Air for a twelve-head bottle gripper is shared out by two small distributors that turn with it. Yearly need: 1,200.

- One feed pipe with an M6 thread comes from the gripper's centre, rising at 45°. It is the only support.
- Six hoses, 4 mm outside, leave downward to heads spread all round. Their barbs have M5 threads, 4 mm long, and 7 mm hexagons. Sealant in the threads, not a washer under the hexagon, keeps the air in.
- Air at 2 bar, through bores of at least 2 mm.
- A fixed fitting hangs above. Measured up from the point where the pipe enters, it leaves 19 mm over the distributor's middle, but only 13.7 mm at 9 mm from the middle, toward the gripper's centre, and the distributor passes under it at every turn.
- Light, as it hangs on a thin pipe.

Seven ports and one axis suggest a round knob with all ports on a cone. I turn it from 6061-T6 bar, 27 mm across and 18 mm high, and drill and tap the ports in an indexing jig.

The cone slopes at 45°, so the feed pipe enters square to the surface and the six hoses fan downward without kinking. Seven equal steps on a 21 mm circle put the ports 9.1 mm apart. A 7 mm hexagon is 8.1 mm over its corners, so neighbouring barbs can still be screwed in.

The feed's hole runs on as a gallery, 4.5 mm wide and 16 mm deep, just past the middle. Six 2 mm ways meet it there, so the block needs no cross holes or plugs.

The top is bevelled: 15 mm high in the middle but about 11 mm at 9 mm out, which passes under the fixed fitting. About 2 mm of metal stays over the gallery's end. The knob is anodised black, with its threads masked.

The model, in CadQuery:

```python
"""Manifold, drawn upside down: +Z points down, z = 0 is the level where the feed pipe enters, and +X points to the gripper's centre."""

import math
import cadquery as cq


def polar(r, angle):
    return (r * math.cos(math.radians(angle)), r * math.sin(math.radians(angle)))


MANIFOLD_D = 27
MANIFOLD_PORTS = 10.5  # their radius on its cone
MANIFOLD_CROWN = 15
MANIFOLD_OUTLETS = 6
FEED_PIPE_D = 6
FEED_PIPE_END = 4.5  # how deep it sits in the manifold
PITCH = {5: 0.8, 6: 1}


def turned(profile):
    """The closed profile of (diameter, z) corners, revolved about Z."""
    return (
        cq.Workplane("XZ")
        .polyline([(d / 2, z) for d, z in profile])
        .close()
        .revolve(360, (0, 0, 0), (0, 1, 0))
    )


def port(r, z, heading, dip):
    """The plane of a slanted port in a round piece: it opens at a radius and a level, toward a heading, and so many degrees toward +Z."""
    out, down = polar(1, dip)
    return cq.Plane(
        origin=(*polar(r, heading), z),
        xDir=(*polar(1, heading + 90), 0),
        normal=(*polar(out, heading), down),
    )


def tapped_way(m, thread, d, depth, cone=0):
    """A tapped port with its core hole and the way that leads on from it."""
    core = m - PITCH[m]
    core_floor = -thread - 2.5 * PITCH[m]
    return turned([
        (0, 0), (m, 0), (m, -thread),
        (core, -thread), (core, core_floor),
        (d, core_floor), (d, -depth), (0, -depth - cone),
    ])


MANIFOLD_PROFILE = [
    (0, -MANIFOLD_CROWN),
    (6, -MANIFOLD_CROWN),
    (19, -11),
    (MANIFOLD_D, -5.5),
    (MANIFOLD_D, MANIFOLD_PORTS - MANIFOLD_D / 2),
    (4 * MANIFOLD_PORTS - MANIFOLD_D, MANIFOLD_D / 2 - MANIFOLD_PORTS),
    (0, MANIFOLD_D / 2 - MANIFOLD_PORTS),
]

inlet = tapped_way(FEED_PIPE_D, FEED_PIPE_END, 4.5, 16, cone=1.3)
outlet = tapped_way(5, 4.2, 2, 13.5)

result = turned(MANIFOLD_PROFILE)
for k in range(MANIFOLD_OUTLETS + 1):
    at = port(MANIFOLD_PORTS, 0, 360 * k / (MANIFOLD_OUTLETS + 1), 45)
    tool = outlet if k else inlet
    result = result.cut(cq.Workplane(obj=tool.val().moved(cq.Location(at))))
```
